The base is the wall half of a splashproof double socket and carries all the rest; sizes run from the middle of its wall face, with z off the wall. At z = 34 it meets a cover of 70 x 115, corners 9.5, which has a rebate 1.05 to 2.35 inside its outline and 1.7 deep, and whose 2.9 x 19 screws (heads at z = 40.5) leave its pillars at z = 30 at ±(18.3, 48.2); the contact insert rests at z = 10 on (0, ±47.5), held by 2.9 x 13 screws with heads at z = 16, and needs backing at ±(14, -14); a soft cable entry 29 wide, grooved at x = 32 to 33, fills each long side from z = 6.5 up. It hangs on 4 mm wall screws at ±(18, -45), bears 43 N of pull on one insert screw and spray at -25 to +40 °C, must be able to drain, and is needed 200,000 times a year.

Spray, frost and screws that cut their own thread call for a tough plastic: PC V0, injection moulded, with 2.2 walls, a 2 floor and 1.25 degrees of draft. The entry slots are open at the top, so the mould needs no slides, and a tongue round each slot slides into the entry's groove.

A tongue 1 thick and 1.5 high runs round the rim and leaves 0.15 on its outer side in the cover's rebate.

The insert posts are 6.2 across with 2.5 pilot holes. A screw bites 7 deep and ends 1 above the floor. The taller cover bosses are cored from behind, which avoids a thick lump, with 2 of plastic left under the pilot hole.

The wall-screw holes and four drains at the wall edge are closed by plates on thin 0.4 lands. The fitter breaks out only those he needs. A drain's plate that stood on the floor at its full 1.2, three times the land, would fold at its foot, for tough PC does not snap there. So each drain's notch runs 1.2 further in under the plate, 1.6 deep from the wall face, and 0.4 of floor is left there too, save for a tie 1.5 wide and 1.2 thick in the middle, which feeds the plate as at the wall-screw holes. A collar round each wall screw keeps wires off its head.

The model, in CadQuery:

```python
"""Base."""

import cadquery as cq
from math import radians, tan

WIDTH, LENGTH, CORNER = 70, 115, 9.5
SEAM = 34
DRAFT, FINE = 1.25, 0.6
DRAIN_Y, DRAIN_W, DRAIN_H = 39.3, 6, 6.5
KNOCK_OUT, LAND = 1.2, 0.4  # a knock-out is a plate set inward, so that it hangs on a thin land; behind a notch it opens a drain of 26 mm2
COVER_SCREWS = ((-18.3, -48.2), (18.3, 48.2))
WALL = 2.2
FLOOR = 2
THIN = 1.5
TONGUE = 1
TONGUE_H = 1.5
BOSS_TOP = 30
BOSS_D = 6.2
PILOT = 2.5
PILOT_DEEP = 9.5
WALL_HOLE, WALL_HOLES = 4.5, ((18, -45), (-18, 45))  # knock-outs for wall screws of 4, whose heads shut them again
HEAD_WELL, HEAD_WELL_Z = 9, 7  # keeps the cores off the wall screw's head
ENTRY_HALF = 14.5
ENTRY_Z = 6.5
ENTRY_R = 2
RAIL_X = 32.5
RAIL_W = 1.5
ENTRY_BACK = 30.6
POST_Z = 10
EAR_Y = 47.5
TERMINAL_X = 14
TERMINAL_Y = -14


def lean(height, angle=DRAFT):
    return height * tan(radians(angle))


def prism(width, length, radius, z0, z1, draft, at=(0, 0)):
    """A block with rounded corners that has its sizes at z0 and narrows toward z1; a negative draft widens it."""
    inset = lean(abs(z1 - z0), draft)
    near = cq.Sketch().rect(width, length)
    far = cq.Sketch().rect(width - 2 * inset, length - 2 * inset)
    if radius:
        near = near.vertices().fillet(radius)
        far = far.vertices().fillet(radius - inset)
    return (
        cq.Workplane("XY")
        .placeSketch(near, far.moved(cq.Location(cq.Vector(0, 0, z1 - z0))))
        .loft(ruled=True)
        .translate((*at, z0))
    )


def peg(d, z0, z1, draft, at=(0, 0)):
    """A round boss or hole that has the diameter d at z0 and narrows toward z1."""
    high = abs(z1 - z0)
    return cq.Workplane(
        cq.Solid.makeCone(d / 2, d / 2 - lean(high, draft), high, cq.Vector(*at, z0), cq.Vector(0, 0, z1 - z0))
    )


def plan(inset, z0, z1, draft=DRAFT):
    """The housing's outline at the seam, set in by inset."""
    return prism(WIDTH - 2 * inset, LENGTH - 2 * inset, CORNER - inset, z0, z1, draft)


def entry_outline(inset, x, top=SEAM + 3):
    """The U of a cable entry, from x outward."""
    half, foot = ENTRY_HALF - inset, ENTRY_Z + inset
    low, high = half - lean(SEAM - foot, FINE), half + lean(top - SEAM, FINE)
    u = (
        cq.Sketch()
        .polygon([(-low, foot), (low, foot), (high, top), (-high, top), (-low, foot)])
        .vertices("<Y")
        .fillet(max(ENTRY_R - inset, 0.8))
    )
    return cq.Workplane("YZ", origin=(x, 0, 0)).placeSketch(u).extrude(WIDTH)


def rail(inset):
    """The tongue round an entry slot, which the groove of the entry slides over."""
    return prism(TONGUE, 2 * (ENTRY_HALF + RAIL_W), 0, SEAM, 1, -FINE, (RAIL_X, 0)).cut(entry_outline(inset, 0))


hollow = plan(WALL, SEAM, FLOOR).faces("<Z").edges().fillet(WALL / 2)
base = (
    plan(0, SEAM, 0)
    .union(plan(WALL - TONGUE, SEAM, SEAM + TONGUE_H, 0))
    .cut(hollow)
    .cut(plan(WALL, SEAM, SEAM + TONGUE_H, 0))
)

for turn in (0, 180):
    base = base.cut(entry_outline(0, ENTRY_BACK).rotate((0, 0, 0), (0, 0, 1), turn))
    base = base.union(rail(RAIL_W).rotate((0, 0, 0), (0, 0, 1), turn))

# drains: a plate inside the wall, and the hollow in front of it and under its foot, where a small tie feeds it
drain_x = WIDTH / 2 - lean(SEAM)
for side in (-1, 1):
    for y in (-DRAIN_Y, DRAIN_Y):
        base = base.union(prism(2 * KNOCK_OUT, DRAIN_W, 0, 1, DRAIN_H, FINE, (side * (drain_x - WALL + LAND), y)))
        base = base.cut(prism(2 * (WALL - LAND), DRAIN_W, 0, 0, DRAIN_H, DRAFT, (side * drain_x, y)))
        tie = prism(2, THIN, 0, FLOOR, FLOOR - KNOCK_OUT, FINE, (side * (drain_x - WALL + LAND - KNOCK_OUT), y))
        # a hair narrower than the notch, to stay within its sides
        under = prism(2 * (WALL - LAND + KNOCK_OUT), DRAIN_W - 0.1, 0, 0, FLOOR - LAND, DRAFT, (side * drain_x, y))
        base = base.cut(under.cut(tie))

# screw bosses, cored from below
for at in COVER_SCREWS:
    base = (
        base.union(peg(BOSS_D, BOSS_TOP, 1, -FINE, at))
        .cut(peg(PILOT, BOSS_TOP, BOSS_TOP - PILOT_DEEP, FINE, at))
        .cut(peg(BOSS_D - 2, 0, BOSS_TOP - PILOT_DEEP - 2, FINE, at))
    )

# posts under the insert's ears and terminals
for at in ((0, EAR_Y), (TERMINAL_X, TERMINAL_Y), (0, -EAR_Y), (-TERMINAL_X, -TERMINAL_Y)):
    base = base.union(peg(BOSS_D, POST_Z, 1, -FINE, at)).cut(peg(PILOT, POST_Z, FLOOR, FINE, at))

for x, y in WALL_HOLES:
    # a small tie feeds each plate
    tie = prism(2, THIN, 0, FLOOR, FLOOR - KNOCK_OUT, FINE, (x + WALL_HOLE / 2, y))
    base = (
        base.union(peg(HEAD_WELL + 2 * THIN, 1, HEAD_WELL_Z, DRAFT, (x, y)))
        .cut(peg(HEAD_WELL, FLOOR, HEAD_WELL_Z, -DRAFT, (x, y)))
        .union(peg(WALL_HOLE, FLOOR, FLOOR - LAND + KNOCK_OUT, DRAFT, (x, y)))
        .cut(peg(WALL_HOLE, 0, FLOOR - LAND, DRAFT, (x, y)).cut(tie))
    )

result = base
```
